- Lid of the cable box on a welding robot's elbow; it keeps spatter and dust off the plugs inside.
- Datum: the elbow axis; x forward, z up, in the plane of the box's open face.
- The box's edge runs through (-62, 190), (-62, 132), (75, 64), (152, 64) and (152, 190), with corners rounded 8 to 20 mm.
- M5 threads in the box at (143, 181), (143, 73), (-53, 181) and (-53, 139).
- A foam gasket between box and lid, 2 mm free, is to be squeezed to 1.4 mm. It fits closely round the screw heads named below.
- A cable clamp lies flush with the box's face. Its two M5 cap heads, 8.5 mm across and 5 mm high, stand out at (64.6, 97.7) and (23.4, 118.3).
- The lid comes off for service while the clamp stays tight.
- 1,500 a year.

The clamp's screw heads stand 5 mm out of the box, while gasket and lid together take up only 3.4 mm. A closed lid would need two raised bumps. Two plain 10 mm holes do the job instead. They clear the 8.5 mm heads by 0.75 mm all round, and the lid lifts off over them with the clamp untouched. The gasket fits closely round the heads and does the sealing there.

That leaves a flat piece, so it is cut by laser from 2 mm DC01 and powder coated, with no forming tool. Soft foam needs little force, and four M5 screws near the corners supply it through 5.5 mm holes. The outline matches the box's edge, so no lip stands out to catch a passing cable.

The model, in FreeCAD:

```python
"""Elbow cover, drawn flat: x is forward from the elbow axis, y is the brief's z (up), and z runs outward from the face on the gasket."""

import FreeCAD as App
import Part
from FreeCAD import Vector
from math import cos, radians, sin, tan


def polar(pcd, angles, centre=(0, 0)):
    return [(centre[0] + pcd / 2 * cos(radians(a)), centre[1] + pcd / 2 * sin(radians(a))) for a in angles]


def both(size):
    return -size, size


CLEAR = {3: 3.4, 4: 4.5, 5: 5.5, 6: 6.6, 8: 9, 10: 11, 16: 18}
COVER_T = 2
CONDUIT_PITCH = 46
HEAD_HOLE = 10


def conduit_bolts(clamp):
    return polar(CONDUIT_PITCH, [clamp[1] + a for a in both(90)], clamp[0])


ELBOW_BOX = [(-62, 190, 8), (-62, 132, 12), (75, 64, 20), (152, 64, 10), (152, 190, 10)]
ELBOW_CONDUIT = ((44, 108), 63.5)
ELBOW_TAPS = [(143, 181), (143, 73), (-53, 181), (-53, 139)]


def closed(arcs):
    """A face bounded by arcs (start, middle, end) and the lines between them."""
    edges = []
    for arc, following in zip(arcs, arcs[1:] + arcs[:1]):
        edges.append(Part.Arc(*arc).toShape())
        edges.append(Part.LineSegment(arc[2], following[0]).toShape())
    return Part.Face(Part.Wire(edges))


def outline(corners):
    """A polygon through corners (u, v, radius), rounded at each corner."""
    arcs = []
    for before, corner, after in zip(corners[-1:] + corners, corners, corners[1:] + corners[:1]):
        p, r = Vector(corner[0], corner[1], 0), corner[2]
        a, b = ((Vector(q[0], q[1], 0) - p).normalize() for q in (before, after))
        half = a.getAngle(b) / 2
        middle = (a + b).normalize()
        arcs.append((p + a * (r / tan(half)), p + middle * (r / sin(half) - r), p + b * (r / tan(half))))
    return closed(arcs)


def plate(shape, thickness, *holes):
    """A flat piece with groups of holes (diameter, points)."""
    piece = shape.extrude(Vector(0, 0, thickness))
    drills = [Part.makeCylinder(d / 2, thickness + 2, Vector(x, y, -1)) for d, points in holes for x, y in points]
    return piece.cut(drills)


result = plate(outline(ELBOW_BOX), COVER_T, (CLEAR[5], ELBOW_TAPS), (HEAD_HOLE, conduit_bolts(ELBOW_CONDUIT)))
Part.show(result)
```
